This part closes the foot of a robot arm from below and holds its supply connector. The foot has a recess 120 mm across and 14 mm deep from the mounting face. At its floor is a ledge, open inside 102 mm, with six M3 threads on a 110 mm circle. A rubber seal takes up 0.8 mm between the ledge and this part. The connector sits on the axis. Its M20 neck is 8 mm long and takes a 3 mm nut from inside; its body hangs 10 mm below its shoulder and may not touch the stand. The cable comes up the axis, through a hole of 80 to 120 mm in the stand. Someone pushes and pulls a plug there at installation. Expect dust and splashes, and a yearly need of 1,000.

Depth decides the thickness. Of the recess's 14 mm, the seal takes 0.8 and the connector 10, which leaves 3.2 mm. A 2 mm sheet keeps the connector 1.2 mm above the level of the stand's top, so that it clears the rim of the hole while the foot is set in place; a 3 mm one would leave only 0.2. It also leaves 6 mm of the connector's neck for its 3 mm nut.

The part is flat, so it is laser cut from 5052 aluminium, which resists corrosion unpainted, and tumbled to take off the burrs. It is 119.2 mm across, 0.4 mm clear of the recess all round. The centre hole is 20.4 mm for the M20 neck, and six 3.4 mm holes take the M3 screws. Nothing needs a second set-up.

CAD program (CadQuery, mm):

```python
"""Base cover. z = 0 is its underside, 11.2 above the foot's mounting face."""

import cadquery as cq

WELL_R = 60
WELL_SCREW_R = 55
COVER_R, COVER_T, INLET_D = WELL_R - 0.4, 2, 20  # the cable comes up the axis, through a hole of 80 to 120 in the stand
METRIC = {2: (0.4, 2.4, 3.8, 1.5), 2.5: (0.45, 2.9, 4.5, 2), 3: (0.5, 3.4, 5.5, 2.5), 4: (0.7, 4.5, 7, 3), 5: (0.8, 5.5, 8.5, 4), 6: (1, 6.6, 10, 5), 8: (1.25, 9, 13, 6), 10: (1, 11, 16, 8)}  # M10 has the fine pitch


cover = (
    cq.Workplane("XY")
    .circle(COVER_R)
    .circle(INLET_D / 2 + 0.2)
    .polarArray(WELL_SCREW_R, 30, 360, 6)
    .circle(METRIC[3][1] / 2)
    .extrude(COVER_T)
)

result = cover
```
